Under this lid lie the dust bin and filter of a robot vacuum. Owners pull it off by hand to change the filter. Positions are x to the left and y to the rear of the robot's axis; heights count from the bin's rim.
- Opening: x −99 to 40, y 72.4 to 130, with 12 mm cut off the rear right corner.
- Catches, facing down: two at −6.8 mm in the front face, y = 70, at x = −42 and 28, 0.9 mm deep; one at −6.9 mm on a tongue whose front is at y = 134.3, at x = −58.
- The filter's top is at −9 mm and must be held down by its frame, which is 3 mm wide and starts 2.5 mm inside the opening.
- Air leaves by a window in the bin's front wall, x −98 to −55, from −8.5 to −1.8 mm; no finger may stand before it.
- Covers lie beside the opening, from x = 40.8 on the left, x = −100.3 on the right and y = 131.3 behind. A slot in the rear one, 6 mm wide, lets the third hook through.
- 2.6 mm of headroom above the rim.
- Suction inside: 4,000 Pa. A foam gasket, made separately, seals it.
- No lifters in the mould; 60,000 a year.

Suction helps here: 4,000 Pa on 79 cm² pulls the lid down with 32 N. A 2 mm ABS plate sags about 0.3 mm under it and fits the headroom. The gasket goes round a rib set 1.8 mm inside the opening, so it presses outward on the bin's walls and doesn't lift the lid.

Three hooks, moulded on, hold it. Each bends 0.5 mm over about 7 mm of length, a strain near 1.8%, which ABS stands for repeated opening. Their barbs have 45 degree backs, so a straight pull of about 30 N would free them if the lid couldn't slide at all. But all three barbs point to the rear and hold by 0.5 mm, and the soft gasket alone would let the lid slide 0.8 mm forward, so that a push or a much lighter pull could open it. A step under the plate therefore stands 0.1 mm behind the bin's front wall, from x = −45 to 30. The barbs then keep 0.4 mm, and the pull is about 24 N.

The step is upright for 0.8 mm, because the barbs let go only when the lid has risen 0.7 mm. Below that it slopes at 45 degrees for another 0.6 mm: as the lid is pressed on, the barbs push it 0.5 mm forward, and a square step would land 0.4 mm on the rim. I ask the gasket's designer to let the foam dip 1.4 mm there, to pass under the step, and the rib behind it runs 0.5 mm deeper. Before the air window the gasket keeps its height, or it would hang 1.1 mm over the opening; it has the 10 mm from x = −55 to −45 to slope down. With nothing to grip above the rim, I sink two finger wells, 16.4 mm across and 6.2 mm deep.

Four fingers reach down to 0.1 mm above the filter.

It is injection moulded in two plates. A window over each front barb lets the mould form it without a lifter, and the hooks' flanks taper by 3 degrees, because the halves shut along them.

The part in FreeCAD (millimetres):

```python
"""Bin lid. Three hooks keep it shut, and its fingers keep the filter down. It pulls off by two finger wells, once the bin is out of the robot. Heights count from the floor under the robot here; the bin's rim is at TUB_TOP"""

import math
import FreeCAD as App
import Part
from FreeCAD import Vector

WALL = 2
DRAFT = 0.6  # hidden faces over 3 mm high
ROOT = WALL / 2
TUB_Y = 70
TUB_TOP = 60.5
BIN_X = (-99, 40)
BIN_Y = (72.4, 130)
FILTER_Z = (42.5, 51.5)
FRONT_HOOKS, REAR_HOOK, HOOK_W, HOOK_Z, HOOK_BARB = (-42, 28), -58, 5, 53.5, 0.5
HOOK_TAPER = 3  # degrees on each flank, along which the mould's halves shut


def block(width, depth, x, y, low, high):
    """A box centred on x and y, from one height to another."""
    return Part.makeBox(width, depth, high - low, Vector(x - width / 2, y - depth / 2, low))


def tapered(width, depth, x, y, start, end, angle):
    """A block that narrows by the angle on all four sides on its way from start to end."""
    wires = []
    for z, inset in ((start, 0), (end, abs(end - start) * math.tan(math.radians(angle)))):
        w, d = width / 2 - inset, depth / 2 - inset
        corners = [Vector(x - w, y - d, z), Vector(x + w, y - d, z), Vector(x + w, y + d, z), Vector(x - w, y + d, z)]
        wires.append(Part.makePolygon(corners + corners[:1]))
    return Part.makeLoft(wires, True, True)


def across(section, x0, x1):
    """A section of (y, z) points, extruded along x."""
    points = [Vector(x0, y, z) for y, z in section]
    return Part.Face(Part.makePolygon(points + points[:1])).extrude(Vector(x1 - x0, 0, 0))


def rounded(diameter, x, y, start, end, angle, radius):
    """A tapered disc whose far end, the lower one, is rounded all round."""
    height = start - end
    body = Part.makeCone(diameter / 2, diameter / 2 - height * math.tan(math.radians(angle)), height, Vector(x, y, start), Vector(0, 0, -1))
    return body.makeFillet(radius, [e for e in body.Edges if abs(e.CenterOfMass.z - end) < 0.001])


def bin_outline(grow, low, high):
    """The bin's outline, grown and extruded from one height to another."""
    corners = [(BIN_X[0] - grow, BIN_Y[0] - grow), (BIN_X[1] + grow, BIN_Y[0] - grow), (BIN_X[1] + grow, BIN_Y[1] + grow), (BIN_X[0] + 12 - grow / 2, BIN_Y[1] + grow), (BIN_X[0] - grow, BIN_Y[1] - 12 + grow / 2)]
    points = [Vector(x, y, low) for x, y in corners]
    body = Part.Face(Part.makePolygon(points + points[:1])).extrude(Vector(0, 0, high - low))
    return body.makeFillet(max(1.5 + grow, 0.6), [e for e in body.Edges if e.BoundBox.ZLength > 1])


def lid_hook(x, face):
    """A hook that hangs beside a face; its barb points along +y, and has a 45 degree back."""
    top, low = TUB_TOP + WALL, HOOK_Z - 2.6
    section = [(face - 1.5, top), (face - 1.3, low), (face - 0.4, low), (face + HOOK_BARB, HOOK_Z - 0.9), (face + HOOK_BARB, HOOK_Z - HOOK_BARB), (face - 0.1, HOOK_Z + 0.1), (face - 0.2, TUB_TOP), (face - 0.2, top)]
    return across(section, x - HOOK_W, x + HOOK_W).common(tapered(HOOK_W, 20, x, face, top, low - 1, HOOK_TAPER))


REAR_HOOK_Y = BIN_Y[1] + WALL + 2.3  # the front of the tongue that the rear hook catches
LID_HOOKS = {"right lid hook": (FRONT_HOOKS[0], TUB_Y), "left lid hook": (FRONT_HOOKS[1], TUB_Y), "rear lid hook": (REAR_HOOK, REAR_HOOK_Y)}

wells, top = [(-10, 88), (-10, 114)], TUB_TOP + WALL
fingers = [(x, BIN_Y[0] + 3.6) for x in (-45, 30)] + [(x, BIN_Y[1] - 3.6) for x in (-75, 30)]

lid = bin_outline(0.6, TUB_TOP, top)
tabs = [block(HOOK_W + 5, 4, x, TUB_Y + 0.5, TUB_TOP, top) for x in FRONT_HOOKS]
tabs.append(Part.makeBox(HOOK_W, REAR_HOOK_Y - 0.8 - BIN_Y[1], WALL, Vector(REAR_HOOK - HOOK_W / 2, BIN_Y[1], TUB_TOP)))
lid = lid.multiFuse(tabs).removeSplitter()
lid = lid.cut([block(HOOK_W + 1, 1.4, x, TUB_Y + 0.5, TUB_TOP - 0.5, top + 0.5) for x in FRONT_HOOKS])

parts = [lid_hook(*hook) for hook in LID_HOOKS.values()]
parts.append(bin_outline(-1.8, TUB_TOP - 2.4, TUB_TOP + 0.1).cut(bin_outline(-3, TUB_TOP - 2.4, TUB_TOP + 0.1)))
# a step behind the bin's front wall keeps the barbs in their catches, and its sloped toe slips in past the rim; the rib is deeper there, as the gasket passes under the step
step = [(0.1, -0.1), (0.1, 0.8), (0.7, 1.4), (1.8, 1.4), (1.8, 2.9), (3, 2.9), (3, -0.1)]  # back from the wall, and down from the rim
parts.append(across([(BIN_Y[0] + back, TUB_TOP - down) for back, down in step], -45, 30))
parts += [tapered(8, 1.8, x, y, TUB_TOP + 0.1, FILTER_Z[1] + 0.1, DRAFT) for x, y in fingers]
parts += [rounded(20, x, y, TUB_TOP + 0.1, TUB_TOP - 6, 3, ROOT + 1.8) for x, y in wells]
lid = lid.multiFuse(parts).removeSplitter()

rims = [e for e in lid.Edges if any(e.CenterOfMass.distanceToPoint(Vector(x, y, TUB_TOP)) < 0.01 for x, y in wells)]
lid = lid.makeFillet(ROOT, rims)
lid = lid.cut([rounded(16.4, x, y, top, TUB_TOP - 4.2, 3, ROOT) for x, y in wells])

result = lid.removeSplitter()
Part.show(result)
```
